This plate carries the steered drive wheel of a driverless truck. Datum: steering axis, x across, y aft.

- Below: slewing bearing, 295 outside, fixed by 12 M10 screws from below on a 270 circle, the first at 15°.
- Supports: two welded walls, x 172 to 197 each side, with M12 threads at x ±184.5 and y -115, 5 and 125.
- Steering gearbox on top: axis at x -114.7, y 146.4, spigot 70, four M6 screws on a 100 circle. Its pinion meshes with the bearing's gear at 186 centres, with 0.3 backlash (0.15 off the teeth of each) and no adjustment.
- A 30 mm stop sleeve circles through the plate at 92 radius. Its fixed stop is screwed on top, M8 at x ±135, y -75.
- Load: 12.6 kN upward, and 2.9 kN sideways at the floor, 326 below the bearing's seat.
- Room: x ±202, y up to 205.
- 120 a year, indoors.

The mesh can't be adjusted, so the distance between bearing seat and gearbox bore has to come from the machine. I laser-cut the outline from 25 mm S355, then cut the 295.05 recess, the 70.05 bore and the two wall pads in one holding.

The recess is 3 deep, which leaves 22 mm of thread for the M10 screws. The pads are cut only 1 deep, enough to give the walls a true face. The central opening is 236: the stop sleeve sweeps out to 107 radius and passes with 11 to spare, and the bearing still has a seat almost 30 wide.

The body measures 394 x 310. Only the gearbox needs more, so a 100 mm wide ear reaches back to y 196 under it. From the bearing's screw circle to the wall is just 37 mm, so even 9 kN on one side, with the sideways load's moment included, bends the plate very little.

The part in CadQuery (millimetres):

```python
"""Drive plate. The slewing ring's seat, the steering gearbox's bore and the pads for the walls are cut in one holding, so the mesh needs no setting."""

import math
import cadquery as cq

SIDES = (-1, 1)
PITCH = {3: 0.5, 4: 0.7, 5: 0.8, 6: 1, 8: 1.25, 10: 1.5, 12: 1.75, 16: 2}
TAP_DRILL = {3: 2.5, 4: 3.3, 5: 4.2, 6: 5, 8: 6.8, 10: 8.5, 12: 10.2, 16: 14}
CLEAR = {3: 3.4, 4: 4.5, 5: 5.5, 6: 6.6, 8: 9, 10: 11, 12: 13.5, 16: 17.5}
STEER_Y = 790
MODULE = 3
GEAR_TEETH = 104
PINION_TEETH = 20
CENTRES, PINION_ANGLE = MODULE * (GEAR_TEETH + PINION_TEETH) / 2, 37 * 360 / GEAR_TEETH  # the servo stands at the right rear, just inside the rear cover
SLEW_OD = 295
SLEW_PCO = 270
SLEW_N = 12
SLEW_RECESS = 3
STEER_SPIGOT = 70
PILOT_PLAY = 0.05
PAD_DEPTH = 1
DRIVE_PLATE_T = 25
WALL_X, WALL_T, WALL_Y, WALL_SCREW_Y = 172, 25, (645, 945), (675, 795, 915)
STEER_FLANGE_PCD = 100
STOP_SCREWS = ((-135, 75), (135, 75))
BAY_X = 202


def around(diameter, angles, centre=(0, 0)):
    return [(centre[0] + diameter / 2 * math.cos(math.radians(a)), centre[1] + diameter / 2 * math.sin(math.radians(a))) for a in angles]


def tapped(d, depth):
    """The cutter for a blind thread, drilled three pitches deeper and ending in the drill's point."""
    drill, bottom = TAP_DRILL[d], -depth - 3 * PITCH[d]
    return (
        cq.Workplane("XZ")
        .polyline([(0, 0), (d / 2, 0), (d / 2, -depth), (drill / 2, -depth), (drill / 2, bottom), (0, bottom - 0.3 * drill)])
        .close()
        .revolve(360, (0, 0), (0, 1))
    )


SLEW_OUTER_HOLES = around(SLEW_PCO, range(15, 360, 360 // SLEW_N))
WALL_SCREWS = [(s * (WALL_X + WALL_T / 2), y) for s in SIDES for y in WALL_SCREW_Y]
(PINION_AT,) = around(2 * CENTRES, [PINION_ANGLE])
STEER_HOLES = around(STEER_FLANGE_PCD, range(45, 360, 90), PINION_AT)
SERVO_X = PINION_AT[0]
SERVO_EAR = 50
PAD_X = WALL_X - 4
PLATE_HALF = WALL_Y[1] - STEER_Y
STOP_HOLES, CLAMP_HOLES = [(-x, -y) for x, y in STOP_SCREWS], list(STOP_SCREWS)
# corners as (x, y, radius)
DRIVE_PLATE_OUTLINE = [
    (-WALL_X - WALL_T, PLATE_HALF, 8),
    (-WALL_X - WALL_T, -PLATE_HALF, 8),
    (WALL_X + WALL_T, -PLATE_HALF, 8),
    (WALL_X + WALL_T, PLATE_HALF, 8),
    (SERVO_X + SERVO_EAR + 20, PLATE_HALF, 20),
    (SERVO_X + SERVO_EAR, PINION_AT[1] + SERVO_EAR, 12),
    (SERVO_X - SERVO_EAR, PINION_AT[1] + SERVO_EAR, 12),
    (SERVO_X - SERVO_EAR, PLATE_HALF, 8),
]
DRIVE_PLATE_BORE = 236

t = DRIVE_PLATE_T
plate = cq.Workplane("XY").polyline([(x, y) for x, y, r in DRIVE_PLATE_OUTLINE]).close().extrude(t)
for x, y, r in DRIVE_PLATE_OUTLINE:
    plate = plate.edges(cq.selectors.NearestToPointSelector((x, y, t / 2))).fillet(r)

slew_seat = cq.Workplane("XY").circle((SLEW_OD + PILOT_PLAY) / 2).extrude(SLEW_RECESS)
wall_pads = cq.Workplane("XY").rarray(PAD_X + BAY_X, 1, 2, 1).rect(BAY_X - PAD_X, 2 * BAY_X).extrude(PAD_DEPTH)

plate = (
    plate.cut(slew_seat)
    .cut(wall_pads)
    .copyWorkplane(cq.Workplane("XY", origin=(0, 0, t)))
    .pushPoints([(0, 0)])
    .hole(DRIVE_PLATE_BORE)
    .pushPoints([PINION_AT])
    .hole(STEER_SPIGOT + PILOT_PLAY)
    .pushPoints(SLEW_OUTER_HOLES)
    .hole(10)
    .pushPoints(STOP_HOLES)
    .hole(8)
    .pushPoints(CLAMP_HOLES)
    .hole(CLEAR[8])
    .pushPoints([(x, y - STEER_Y) for x, y in WALL_SCREWS])
    .hole(CLEAR[12])
)

steer_thread = tapped(6, 12)
for x, y in STEER_HOLES:
    plate = plate.cut(steer_thread.translate((x, y, t)))

result = plate
```
